Open-topped holder for three of the four batteries of an outdoor carrier. The origin is the middle of its underside; x is forward, y left.
- Three blocks stand side by side along x. Each is 77 x 181 x 170 mm and weighs 6.2 kg. They need soft packing all round, at least 3 mm thick.
- It rests on two steel bars 30 mm wide, at y = 52 and y = -43. The bars have 6.5 mm holes at x = ±80 for M5 fixings, with nuts from below.
- A hood slips over from above: 244 x 194 mm inside, reaching down to 104 mm. Its M5 screws enter both long sides at x = ±80, 112 mm up.
- Two battery leads pass through the rear side at y = -72 and y = 47, 176 mm up. The hood has 18 mm slots there, open below and ending 185 mm up, which must end up covered. The underside of its roof is 189.5 mm up.
- Jolts, rain and mud; 300 a year.

Three blocks measure 231 x 181 mm. Inside, 239 x 189 mm leaves 4 mm all round for foam. The foam must end below the four press nuts, which stand 2 mm into that gap. The hood's screws may be 6 mm long at most: drawn tight through two sheets of 1.5 mm, they end 1 mm from the blocks, so the foam must be firm enough to give less than that in a jolt. With 1.5 mm sheet the outside is 242 x 192, and the hood slides over with 1 mm of play.

The walls are 120 mm high: enough to take the hood's screws at 112 mm, while 51 mm of each block stands free to grip. At the leads, two tongues 30 mm wide rise from the rear wall to 188 mm. Each has a 12 mm grommet hole, and overlaps the hood's slot by 6 mm a side. So the hood lifts off with the leads connected.

It is DC01 steel, laser-cut, folded on the brake and painted. That carries 19 kg without tooling, which 300 a year wouldn't repay. Four 5 mm floor holes take pressed-in studs, so no screw heads lie under the blocks. Four 6.4 mm wall holes take press nuts. The cut edges are broken by 0.3 mm, so that paint holds there.

The model, in CadQuery:

```python
"""Battery tub."""

import cadquery as cq

SIDES = (1, -1)  # left, right
BRUSHED_EDGE = 0.3  # break on the cut edges of what is too large to tumble
SHEET = 1.5  # bent over a radius of one thickness
BAR_Y = (25, -70)
FLOOR_Z, TUB_H, HOOD_SCREW_Z = 107, 120, 219  # FLOOR_Z is the height of the tub's underside in the product
BATTERY_BOX = (138, -27, 242, 192)  # middle, length and width of the tub
BATTERY_STUDS = (58, 218)  # their x
POLE_Y = 72
BLOCK_Y = BATTERY_BOX[1]
LINK_Z, LINK_Y, RETURN_Y = 283, BLOCK_Y - POLE_Y, 20  # leads between the boxes
TONGUE_W, TONGUE_TOP = 30, 295  # they pass through tongues on the tubs, which close the hoods' slots
LEAD_WAY_L, LEAD_WAY_CORNER = 100, 8
GROMMET_HOLE = 12
CLINCH_HOLE, STUD_HOLE = 6.4, 5
CORNER_GAP, EAR_FROM = 0.2, 1  # at a pan's corners

x, y, length, width = BATTERY_BOX
height = TUB_H
bend = 2 * SHEET


def folded_sheet(plane, span, across):
    """Floor with two opposite walls, and the ears that lengthen the walls above the bends."""
    sheet = (
        cq.Workplane(plane)
        .moveTo(-span / 2, height)
        .lineTo(-span / 2, bend)
        .tangentArcPoint((bend, -bend))
        .lineTo(span / 2 - bend, 0)
        .tangentArcPoint((bend, bend))
        .lineTo(span / 2, height)
        .lineTo(span / 2 - SHEET, height)
        .lineTo(span / 2 - SHEET, bend)
        .tangentArcPoint((-SHEET, -SHEET))
        .lineTo(-span / 2 + bend, SHEET)
        .tangentArcPoint((-SHEET, SHEET))
        .lineTo(-span / 2 + SHEET, height)
        .close()
        .extrude(across / 2 - bend, both=True)
    )
    ears = (
        cq.Workplane(plane)
        .pushPoints([(s * (span - SHEET) / 2, (height + bend + EAR_FROM) / 2) for s in SIDES])
        .rect(SHEET, height - bend - EAR_FROM)
        .extrude(across / 2 - SHEET - CORNER_GAP, both=True)
    )
    return sheet.union(ears)


box = folded_sheet("XZ", length, width).union(folded_sheet("YZ", width, length))

link_wall = cq.Workplane("YZ", origin=(-length / 2, 0, 0))
tongues = (
    link_wall
    .pushPoints([(along - y, TONGUE_TOP - LEAD_WAY_L / 2 - FLOOR_Z) for along in (LINK_Y, RETURN_Y)])
    .rect(TONGUE_W, LEAD_WAY_L)
    .extrude(SHEET)
    .edges("|X")
    .fillet(LEAD_WAY_CORNER)
)
box = box.union(tongues)

# both sides of the walls' rims, ends and tongues
box = (
    box.edges()
    .filter(lambda edge: edge.Center().z > 2 * bend and abs(edge.Length() - SHEET) > 1e-3)
    .chamfer(BRUSHED_EDGE)
)

hood_screws = (
    cq.Workplane("XZ")
    .pushPoints([(stud - x, HOOD_SCREW_Z - FLOOR_Z) for stud in BATTERY_STUDS])
    .circle(CLINCH_HOLE / 2)
    .extrude(width, both=True)
)
link_holes = (
    cq.Workplane("YZ", origin=(-length / 2, 0, 0))
    .pushPoints([(along - y, LINK_Z - FLOOR_Z) for along in (LINK_Y, RETURN_Y)])
    .circle(GROMMET_HOLE / 2)
    .extrude(2 * SHEET, both=True)
)
floor_holes = (
    cq.Workplane("XY")
    .pushPoints([(stud - x, bar - y) for stud in BATTERY_STUDS for bar in BAR_Y])
    .circle(STUD_HOLE / 2)
    .extrude(2 * SHEET, both=True)
)

result = box.cut(hood_screws).cut(link_holes).cut(floor_holes)
```
